When our 320 mm valve opens, its plate swings out of the body's slot and parks in this bonnet. Heights are from the chamber flange, x and y from the bore axis.

- Body: flat joint at y = -241. Its slot's mouth spans x -250 to 240 and heights 57 to 86.
- On that face: M6 threads at x -261 and 247, heights 44 and 99; 8 mm guide pins at x ±90, height 44.5, projecting 24 mm.
- Plate: 350 mm across, between heights 66 and 84, parked at (14.9, -340.6) after swinging about (-214.5, -180).
- Top, level with the body's at 105: a 306 x 207 mm heater mat with its thermostat, an earth screw, a thermal cut-out that is reset through the jacket's plugged hole at (225, -262), and a mains plug that meets the body's socket at x = 150.

The jacket leaves heights 30 to 120, and is screwed to M4 spacers above and below the bonnet at (-230, -305), (0, -520), (210, -305) and (0, -270). Inside is vacuum or 1.2 bar absolute, with Cl2, CF4 and O2, at 80 C. It comes off for every cleaning. 400 a year.

The bonnet is a flat box with one open side, milled from 6061-T6 plate through its joint face. It is stress relieved before the joint is finished, then hard anodised against the gases.

The room follows the plate: 5 mm round the parked disc, 4 mm outside the arc it sweeps, and 5 mm above it. The wall round the disc is 9 mm.

The room's inside edges along roof and floor have a 10 mm radius, for a 20 mm ball-nosed cutter: no cutter can leave them sharp through the joint face. The plate's rim, 4 mm from the wall and 5 mm from the roof, still clears that by 10 - √(6² + 5²) = 2.2 mm.

The 16 mm roof carries 1 bar when the inside is at vacuum. Even as a loose strip across the 490 mm mouth it would see 0.75 x 0.1 x 490² / 16² = 70 MPa, well within 6061-T6.

Four screws hold the joint. Notches at the corners bring their heads to 40 mm from the face, so M6 x 55 is long enough. The guide pins carry the bonnet while the screws are out.

The seal groove is a dovetail along its two long runs: its 2.7 mm mouth keeps the 3 mm cord in when the bonnet is handled. The ends are plain and let the dovetail cutter in.

The model, in CadQuery:

```python
"""Bonnet."""

from math import acos, atan2, cos, degrees, hypot, radians, sin
import cadquery as cq

Y, Z = cq.Vector(0, 1, 0), cq.Vector(0, 0, 1)


def polar(r, angle, about=(0, 0)):
    return about[0] + r * cos(radians(angle)), about[1] + r * sin(radians(angle))


def level(z, spots):
    return [(x, y, z) for x, y in spots]


def moved(at, plan):
    return [(at[0] + x, at[1] + y) for x, y in plan]


def oblong(x0, y0, x1, y1, r=0):
    return [(x0 + r, y0 + r, r), (x1 - r, y0 + r, r), (x1 - r, y1 - r, r), (x0 + r, y1 - r, r)]


def grown(plan, by):
    return [(x, y, r + by) for x, y, r in plan]


def dovetail(middle, face, deep):
    return [(middle - DOVETAIL_ROOT / 2, face - deep), (middle + DOVETAIL_ROOT / 2, face - deep),
            (middle + DOVETAIL_MOUTH / 2, face), (middle - DOVETAIL_MOUTH / 2, face)]


ARM, ARM_ANGLE, SWING = 280, 40, 75
PIVOT = polar(-ARM, ARM_ANGLE)
PARKED = polar(ARM, ARM_ANGLE - SWING, PIVOT)
PLATE_R = 175
SLAB_LOW = 38
SLAB_TOP = 105
SLOT_FLOOR = 57
JOINT_Y, LEFT_X, RIGHT_X = -241, -269, 254
SLOT_PLAN = [(0, 0, 195), (-210, -139, -15), (-230, -174, 20), (-230, -240, 20), (*PARKED, PLATE_R + 5),
             (*PIVOT, ARM + PLATE_R + 4)]
BONNET_PLAN = [(RIGHT_X, JOINT_Y, 0), (LEFT_X, JOINT_Y, 0), (LEFT_X + 10, -311, 10), *grown(SLOT_PLAN[-2:], 9),
               (RIGHT_X - 5, -283, 5)]
BONNET_ROOF, BONNET_GRIP, NOTCH_H = 89, 40, 12.5
ROOM_R = 10  # along roof and floor, from a 20 mm ball-nosed cutter
BONNET_SCREWS = [(x, JOINT_Y, z) for x in (-261, 247) for z in (44, 99)]
BONNET_NOTCHES = [oblong(x0, -345, x1, JOINT_Y - BONNET_GRIP, 3) for x0, x1 in ((-280, -252), (238.5, 265))]
DOWEL_D, GUIDE_PIN_L, GUIDE_PIN_SEAT = 8, 40, 16
GUIDE_PINS = [(x, JOINT_Y, 44.5) for x in (-90, 90)]  # they carry the bonnet while its screws are out
GROOVE_DEEP = 2.3
DOVETAIL_MOUTH, DOVETAIL_ROOT = 2.7, 4.8
MOUTH_X, MOUTH_Z, MOUTH_R = (-246, 236.5), (SLOT_FLOOR + 4.5, BONNET_ROOF - 4.5), 9  # the corners of the bonnet's seal
MOUTH_DOVETAILS = [[(y, z) for z, y in dovetail(middle, JOINT_Y, GROOVE_DEEP)[::-1]]
                   for middle in (MOUTH_Z[0] - MOUTH_R, MOUTH_Z[1] + MOUTH_R)]
MOUTH_ENDS = [[[(x, a, r), (x, b, r), (x - side * reach, b + side * r, 0), (x - side * reach, a - side * r, 0)]
               for r, reach in ((MOUTH_R + 3.5, 5), (MOUTH_R - 1.5, 10))]
              for x, side, (a, b) in zip(MOUTH_X, (-1, 1), (MOUTH_Z[::-1], MOUTH_Z))]
BONNET_DIMPLES = [(-230, -305), (0, -520), (210, -305), (0, -270)]
PLUGGED_WELL = (225, -262)
THERMOSTAT = (70, -264)  # near its mat
THERMOSTAT_HOLES = [(0, -12), (0, 12)]
THERMOSTAT_SCREWS = moved(THERMOSTAT, THERMOSTAT_HOLES) + moved(PLUGGED_WELL, THERMOSTAT_HOLES)
COUPLING = (150, JOINT_Y)
COUPLING_HOLES = [(x, -9) for x in (-21, 21)]
COUPLING_SCREWS = moved(COUPLING, COUPLING_HOLES)
EARTH = (195, -288, SLAB_TOP)  # on a spot masked bare
BONNET_HOLES = {  # places, out, d, depth, pitch: with a pitch they are tapped
    "screws": (BONNET_SCREWS, Y, 6.6, BONNET_GRIP + 1, 0),
    "upper standoffs and earth": ([*level(SLAB_TOP, BONNET_DIMPLES), EARTH], Z, 4, 9.5, 0.7),
    "lower standoffs": (level(SLAB_LOW, BONNET_DIMPLES), -Z, 4, 9.5, 0.7),
    "thermostat and coupling screws": (level(SLAB_TOP, THERMOSTAT_SCREWS + COUPLING_SCREWS), Z, 3, 7, 0.5),
    "guide pins": (GUIDE_PINS, Y, DOWEL_D + 0.2, GUIDE_PIN_L - GUIDE_PIN_SEAT + 2, 0),
}


def wrap(plan):
    """Each circle of a plan as (centre, radius, the angle at which the outline meets it, the angle that it turns)."""
    circles = [(*c, 0)[:3] for c in plan]
    normals = [degrees(atan2(b[1] - a[1], b[0] - a[0]) - acos((a[2] - b[2]) / hypot(b[0] - a[0], b[1] - a[1])))
               for a, b in zip(circles, circles[1:] + circles[:1])]
    return [((x, y), r, start, (end - start) % 360 - 360 * (r < 0))
            for (x, y, r), start, end in zip(circles, normals[-1:] + normals, normals)]


def prism(plan, low, high, plane="XY"):
    arcs = [[polar(r, start + turn * k / 2, centre) for k in range(3)] for centre, r, start, turn in wrap(plan)]
    sketch = cq.Workplane(plane).workplane(offset=low).moveTo(*arcs[-1][2])
    for start, middle, end in arcs:
        sketch = sketch.lineTo(*start)
        if start != end:
            sketch = sketch.threePointArc(middle, end)
    return sketch.close().extrude(high - low)


def drill(body, *patterns):
    for places, out, d, depth, pitch in patterns:
        for at in places:
            plane = cq.Plane(origin=at, normal=out)
            body = body.cut(cq.Workplane(plane).circle(d / 2).extrude(-depth))
            if pitch:
                body = body.cut(cq.Workplane(plane).circle((d - pitch) / 2).extrude(-(depth + 2 * pitch)))
    return body


room = prism(SLOT_PLAN, SLOT_FLOOR, BONNET_ROOF).faces("|Z").edges().fillet(ROOM_R)
bonnet = prism(BONNET_PLAN, SLAB_LOW, SLAB_TOP).cut(room)
for notch in BONNET_NOTCHES:
    bonnet = bonnet.cut(prism(notch, SLAB_LOW, SLAB_LOW + NOTCH_H))
    bonnet = bonnet.cut(prism(notch, SLAB_TOP - NOTCH_H, SLAB_TOP))
for outer, inner in MOUTH_ENDS:
    groove = prism(outer, -JOINT_Y, -JOINT_Y + GROOVE_DEEP, "XZ")
    bonnet = bonnet.cut(groove.cut(prism(inner, -JOINT_Y, -JOINT_Y + GROOVE_DEEP, "XZ")))
for section in MOUTH_DOVETAILS:
    bonnet = bonnet.cut(prism(section, *MOUTH_X, "YZ"))
bonnet = drill(bonnet, *BONNET_HOLES.values())

result = bonnet
```
